Round the bottom of a small white phone stand runs an accent band, which turns with the body and hides the gap to the fixed foot. Measured from the turning axis and the table, it sits on a flat ABS plate of 35.25 mm radius whose top is at 6.8 mm, and meets the cover's lower edge at 8 mm, where the cover's wall runs from 35.5 to 37.5 mm in radius and leans inward by 2.5°. Inside it, screw towers on the plate reach out to 33.2 mm, and the foot, 34 mm in radius and 4.8 mm high, must never touch it; it carries no load but handling, and 30,000 are wanted yearly.

Since the band is seen all round and has to fit both plate and cover, I make it one ABS moulding and paint it satin rose gold. The metallic look then needs no metal, and ABS can be cemented to the ABS plate.

The outside is 75 mm across at the seam, flush with the cover, and 4 mm high. Its lower edge lies at 4 mm, so it overlaps the foot's rim by 0.8 mm and hides the gap from the side. Its bore of 35.5 mm radius leaves 1.5 mm to the foot.

A flange reaches inward to 34 mm radius and rests on the plate for the cement, clear of the towers. Above the seam it goes on as a lip, 2 mm high, that leans with the cover's wall. The cover drops over this lip with 0.25 mm of play and a chamfer to lead it on. The seam's edge has a radius of 0.25 mm, so a slight mismatch reads as a line.

The part in build123d (millimetres):

```python
"""Ring. Its flange is cemented to the plate, and the cover goes over its lip."""

import math
from build123d import *

BODY_R = 37.5
RING_BOTTOM, RING_TOP, RING_SEAM_R = 4, 8, 0.25
WALL_LEAN = 2.5  # degrees
WALL = 2
DRAFT = 0.75  # degrees, on the outside below the seam
LEAD_IN = 0.3
RING_FLANGE_R, RING_FLANGE_T, RING_LIP_H, RING_PLAY = 34, 1.2, 2, 0.25


def tan(degrees):
    return math.tan(math.radians(degrees))


PLATE_TOP = RING_TOP - RING_FLANGE_T


def turned(*points):
    """The half section through (radius, height) points, for a revolve about Z; a third number rounds that corner."""
    with BuildSketch(Plane.XZ) as section:
        Polygon(*[point[:2] for point in points], align=None)
        for *corner, radius in [point for point in points if len(point) == 3]:
            fillet(section.vertices().sort_by_distance(corner)[0], radius)
    return section.sketch


inside, lip_r, lip_top = BODY_R - WALL, BODY_R - WALL - RING_PLAY, RING_TOP + RING_LIP_H
with BuildPart() as ring:
    revolve(turned((inside, RING_BOTTOM), (BODY_R - (RING_TOP - RING_BOTTOM) * tan(DRAFT), RING_BOTTOM), (BODY_R, RING_TOP, RING_SEAM_R), (lip_r, RING_TOP, 0.2),
                   (lip_r - RING_LIP_H * tan(WALL_LEAN), lip_top), (RING_FLANGE_R, lip_top), (RING_FLANGE_R - 0.05, PLATE_TOP), (inside - 0.04, PLATE_TOP, 0.3)), Axis.Z)
    rounds = ring.edges().filter_by(GeomType.CIRCLE).group_by(Axis.Z)
    fillet(rounds[0], 0.4)
    chamfer(ring.edges().filter_by(GeomType.CIRCLE).group_by(Axis.Z)[-1].sort_by(SortBy.RADIUS)[-1], LEAD_IN)

result = ring.part
```
